- One of two plates that join a planter's mast to a robot's drawbar, one on each side of both.
- Datum: mast axis at floor level, x forward.
- Mast: 50 mm square tube, M10 bolts at heights 200 and 238.
- Drawbar: 50 mm square tube from x 25 forward, axis at height 267, M10 bolts at x 55 and 120.
- Each bolt passes through a steel sleeve welded through its tube, 10.2 mm in bore and 16 mm outside.
- A 24 mm pivot sleeve stands on the mast's side at height 282. A link turns on it, 8 mm out from the mast's face.
- A floor panel begins at x 145.
- Load on the pair: 1,500 N rearward at height 10, together with 900 N upward at x -444.
- The joint must not tilt in use.
- Mud and stones; 10 a year.

The mast's two bolts are only 38 mm apart, so they decide the thickness. About their midpoint the loads make 1,500 x 0.209 + 900 x 0.444 = 713 N m. That is about 19.5 kN on a bolt, or 9.8 kN per plate. In 6 mm steel a bolt's 11 mm shank then bears with about 148 MPa. The plate on the nut's side holds only the last 4 mm of the shank and bears with about 222 MPa, still under the 235 MPa of S235.

The plate is a flat laser-cut part, and the holes are first drilled in a jig at 10.2 mm, like the sleeves. Once all is coated, plain M10 bolts hold the tubes and both plates in line. One hole at a time is then drilled out to 10.8 mm, reamed to 11 H7 right through and given its fit bolt. The tubes and plates stay together as a set.

Plain bolts in 10.5 mm holes would let the joint tilt, which the brief forbids. An M10 bolt of class 8.8 clamps with about 27 kN, and at a friction of 0.2 its two plates hold 2 x 0.2 x 27 = 11 kN, against 19.5 kN. The mast would slip through the play of 0.5 mm in the plates and 0.2 mm in the sleeves: from centred bolts that is 0.7 / 38, or about 1°. The drawbar's bolts, with up to 13.8 kN each, would slip too and add 0.7 / 65, or about 0.6°.

So all four bolts are M10 fit bolts of class 8.8 with 11 mm k6 shanks. They are 80 mm long, 60 mm of it shank, which ends inside the second plate; a washer under the lock nut keeps the nut off the thread's run-out. In H7 holes the play is under 0.02 mm in the plates and as much in the sleeves. That leaves 0.04 / 38 and 0.04 / 65, together less than 0.1°, or under 1 mm at x -444. The shanks go in greased, since the reamed steel is bare. The designers of the mast and the drawbar are asked to let their four sleeves be opened from 10.2 to 11 mm, which leaves 2.5 mm of wall.

The outline is stepped. On the mast it stops at height 258, 12 mm below the pivot sleeve. Ahead of the mast it rises to 316, past the drawbar, so there is depth where the moment crosses from one tube to the other. At 6 mm thick it also leaves 2 mm to the moving link. The front edge ends at x 140, short of the floor panel. Corners are rounded and the plate is powder-coated.

The model, in build123d:

```python
"""Hitch plate, drawn flat: x forward from a point 130 mm ahead of the mast's axis, y up from the floor."""

import math
from build123d import *

HITCH_HOLE = 11  # H7 for M10 fit bolts, as slip would tilt the planter; drilled at 10.2, then reamed together with the tubes' sleeves
SHEET = 3
FLOOR_Z = 295
SQUARE = 50
DRAWBAR_Z = FLOOR_Z - SHEET - SQUARE / 2
MAST_X, MAST_Z = -130, (182, 522)
HITCH_T = 6
HITCH_BOLTS = [(MAST_X, 200), (MAST_X, 238), (-75, DRAWBAR_Z), (-10, DRAWBAR_Z)]


def outline(*points):
    """A polygon of corners (x, y) or (x, y, radius)."""
    spans = []
    for a, b, c in zip(points[-1:] + points[:-1], points, points[1:] + points[:1]):
        tip = Vector(*b[:2])
        u, v = (Vector(*a[:2]) - tip).normalized(), (Vector(*c[:2]) - tip).normalized()
        half, r = math.radians(u.get_angle(v)) / 2, b[2] if len(b) > 2 else 0
        spans.append((tip + u * (r / math.tan(half)), tip + (u + v).normalized() * (r / math.sin(half) - r), tip + v * (r / math.tan(half))) if r else (tip,))
    arcs = [Edge.make_three_point_arc(*span) for span in spans if len(span) > 1]
    face = Face(Wire(arcs + [Edge.make_line(a[-1], b[0]) for a, b in zip(spans, spans[1:] + spans[:1])]))
    return face if face.normal_at().Z > 0 else -face


def holes(points, d, plane=Plane.XY, depth=None):
    """Round holes at points of a plane: right through, or to a depth under it."""
    with Locations(*[plane.location * Pos(*p) for p in points]):
        Cylinder(d / 2, depth or 2000, align=(Align.CENTER, Align.CENTER, Align.MAX if depth else Align.CENTER), mode=Mode.SUBTRACT)


HALF = SQUARE / 2

rear, step = MAST_X - HALF + 2, MAST_X + HALF + 2
with BuildPart() as part:
    extrude(outline((rear, MAST_Z[0] + 2, 6), (-45, MAST_Z[0] + 2, 20), (10, 245, 10), (10, FLOOR_Z - 5, 6), (-50, 316, 10), (step, 316, 6), (step, 258, 8),
                    (rear, 258, 6)), amount=HITCH_T)
    holes(HITCH_BOLTS, HITCH_HOLE)

result = part.part
```
